- Seals a small cast connector box to the flat side of a motor's rear cover, against splashing water (IP44).
- Box foot: 29.2 × 28.6 mm with 2.9 mm corner radii. It is hollow, and its rim is about 2 mm wide at the narrowest.
- Cover: a flat, as-cast area at least 31 mm wide, with an 18 mm window for leads in the middle.
- Four M2.5 screws on a 23 mm square, centred on the window, pass through the joint.
- The screws are tightened until the joint closes to 0.8 mm.
- Oil mist is likely; the cover may reach 100 °C.
- Boxes come off for repair, so it must be cheap to replace.
- 6,000 a year.

The rim is only 2 mm wide at its narrowest, too little for a groove and cord, so a flat gasket does the job. Nitrile stands the oil and costs little. At 100 °C it is near its limit, so the cover's temperature must be measured.

The sheet is 1 mm thick and closes to 0.8 mm, a squeeze of 20%. It is die-cut in one stroke with all its holes.

The outline is 30.2 × 29.6 mm, 0.5 mm past the foot on every side, so a slightly shifted gasket still lies under the whole rim. The middle hole is 18 mm, the same as the window. The rest of the sheet stays whole, which keeps the gasket stiff enough to handle. Four 3 mm holes pass the M2.5 screws.

The part in build123d (millimetres):

```python
"""Box gasket."""

from build123d import *

WINDOW_D = 18
BOX_W = 28.6
FOOT_L = 29.2
FOOT_R = 2.9
GASKET_T = 1
SHELL_PITCH = 23
SHELL_HOLES = [(i * SHELL_PITCH / 2, j * SHELL_PITCH / 2) for i in (-1, 1) for j in (-1, 1)]

with BuildPart() as gasket:
    with BuildSketch():
        RectangleRounded(FOOT_L + 1, BOX_W + 1, FOOT_R + 0.5)
        Circle(WINDOW_D / 2, mode=Mode.SUBTRACT)
        with Locations(*SHELL_HOLES):
            Circle(3 / 2, mode=Mode.SUBTRACT)
    extrude(amount=GASKET_T)

result = gasket.part
```
